If our vehicle pushes sideways against something, its side bumper meets it first. The bumper is stuck to a thin sheet skirt, which would just buckle. Your part backs the skirt up and carries the push to the frame.

The frame offers two upright posts, 40 mm square, 540 mm apart between centres. Each has one M5 thread in the middle of its outer face, both at the same height. The skirt's inner face is 25 mm outside the posts' faces. The bumper is 30 mm high, with its middle 2 mm above the threads. Its 4 mm lead comes straight in through the skirt, 200 mm to the right of the middle, seen from outside, and 2 mm above the threads.

At their rated torque the drives push with 800 N; take it at mid-span. The skirt is fitted afterwards. Dry indoor air, 120 pieces a year.

A beam that exactly fills the 25 mm gap supports the skirt without packers. Square steel tube of 25 × 25 × 2 is a stock size, so the part is sawn, drilled and zinc plated.

With 800 N in the middle of 540 mm, the bending moment is 800 × 0.54 / 4 = 108 N m. The tube's section modulus is about 1,200 mm³, which makes 90 MPa against a yield of 235.

It is 580 mm long, so that it covers the full width of both posts. At each post a 5.5 mm hole in the inner wall takes the screw, and an 11 mm hole in the outer wall lets screw and key through. The head then clamps only one wall and can't crush the tube, and nothing stands out under the skirt. A 10 mm hole through both walls, 200 mm from the middle, takes the bumper's lead and a rubber grommet.

The model, in CadQuery:

```python
"""Bumper rail, where it sits in the vehicle: x runs along the vehicle from its middle, z up from the floor, and the outside is toward -y.
The posts' threads are at x = -270 and 270, y = -233, z = 435."""

import cadquery as cq

HALF_WIDTH = 260
BELT_Z = 452
BUMPER_H = 30
DOOR_T = 2
TUBE = 40
POST_X = 270
POST_Y = 213
BUMPER_RAIL_Z, BUMPER_RAIL_WALL, BUMPER_RAIL_R, BUMPER_LEAD_HOLE = 435, 2, 3, 10
CLEAR = {2.5: 2.9, 3: 3.4, 4: 4.5, 5: 5.5, 6: 6.6, 8: 9, 10: 11}


def drilled(places, y, d, depth):
    """Drills at (x, z) places, from y inward."""
    return cq.Workplane("XZ", origin=(0, y, 0)).pushPoints(places).circle(d / 2).extrude(-depth)


BUMPER_Z = BELT_Z - BUMPER_H / 2
SIDE_LEAD_X = 200

PANEL_GAP = HALF_WIDTH - DOOR_T - POST_Y - TUBE / 2
POST_FACE_Y = -POST_Y - TUBE / 2
POST_SCREWS = [(x, BUMPER_RAIL_Z) for x in (-POST_X, POST_X)]

LENGTH = 2 * POST_X + TUBE
BORE = PANEL_GAP - 2 * BUMPER_RAIL_WALL

bore = cq.Workplane("XY").box(LENGTH, BORE, BORE).edges("|X").fillet(BUMPER_RAIL_R - BUMPER_RAIL_WALL)
rail = (
    cq.Workplane("XY")
    .box(LENGTH, PANEL_GAP, PANEL_GAP)
    .edges("|X")
    .fillet(BUMPER_RAIL_R)
    .cut(bore)
    .translate((0, DOOR_T + PANEL_GAP / 2 - HALF_WIDTH, BUMPER_RAIL_Z))
    .cut(drilled(POST_SCREWS, POST_FACE_Y - BUMPER_RAIL_WALL, CLEAR[5], BUMPER_RAIL_WALL))
    .cut(drilled(POST_SCREWS, POST_FACE_Y - PANEL_GAP, 11, BUMPER_RAIL_WALL))  # its screws go in through here
    .cut(drilled([(SIDE_LEAD_X, BUMPER_Z)], DOOR_T - HALF_WIDTH, BUMPER_LEAD_HOLE, PANEL_GAP))
)

result = rail
```
